Two press-on tyres sit side by side on the hub of a transporter's wheel, and this piece keeps them from creeping off its outer end. The hub's end face is flush with the outer tyre. It has a spigot of 199.5 mm that stands 9 mm proud, and twelve M8 threads on a 256 mm circle. The tyre is 350 mm in diameter and has a steel band from 285 to 301 mm. A wheel cover, 278 mm in diameter, lies on the outside, and the same twelve screws clamp it. On a 3% cross slope the wheel's load of 199 kN pushes the tyres outward with 6 kN. The wheel runs on dusty concrete and must not touch it with metal. 96 are made a year.

A flat ring is enough, laser cut from 10 mm S355 plate and powder coated. It has to reach past the tyre's steel band, which ends at 301 mm, and stay off the floor. At 310 mm it reaches 4.5 mm past the band all round and leaves 20 mm to the tread.

A ring of 340 mm would leave only 5 mm, and that only on a new tyre without load. Each tyre carries 100 kN, and its polyurethane, 24.5 mm thick and 60 Shore D, flattens by about 2 mm; another 3 mm of wear would put the steel on the concrete. The ring of 310 mm keeps about 18 mm under load for the tyre to wear.

The bore of 200 mm centres it on the hub's spigot with half a millimetre of play. The thickness is 10 mm because the spigot stands 9 mm proud: the wheel cover then clamps the ring and not the spigot.

Twelve 9 mm holes on the 256 mm circle let the cover's M8 screws pass through into the hub, so the ring needs none of its own. The side force of 6 kN comes to 0.5 kN per screw.

The part in FreeCAD (millimetres):

```python
"""Rim. z runs outward along the wheel's axle; the hub's end face, on which the ring lies, is at z = 525."""

import math
import FreeCAD as App
import Part
from FreeCAD import Vector

CLEARANCE = {4: 4.5, 5: 5.5, 6: 6.6, 8: 9, 10: 11, 12: 13.5, 16: 17.5, 20: 22, 24: 26, 30: 33}  # ISO 273 medium


def polar(radius, angle):
    return (radius * math.cos(math.radians(angle)), radius * math.sin(math.radians(angle)))


def ring(radius, count, start=0):
    return [polar(radius, start + 360 * k / count) for k in range(count)]


TYRE_W = 125
HUB_X, HUB_LIP = 272, 3
RIM_X, RIM_D, RIM_BORE, RIM_T = HUB_X + HUB_LIP + 2 * TYRE_W, 310, 200, 10  # just past the tyre's steel band, clear of the floor when the tread wears
HUBCAP_SCREWS = ring(128, 12, 15)


def tube(outside, inside, length, start=0):
    base = Vector(0, 0, start)
    return Part.makeCylinder(outside / 2, length, base).cut(Part.makeCylinder(inside / 2, length, base))


rim = tube(RIM_D, RIM_BORE, RIM_T, RIM_X)
holes = [Part.makeCylinder(CLEARANCE[8] / 2, RIM_T + 2, Vector(x, y, RIM_X - 1)) for x, y in HUBCAP_SCREWS]
rim = rim.cut(holes)

result = rim
Part.show(result)
```
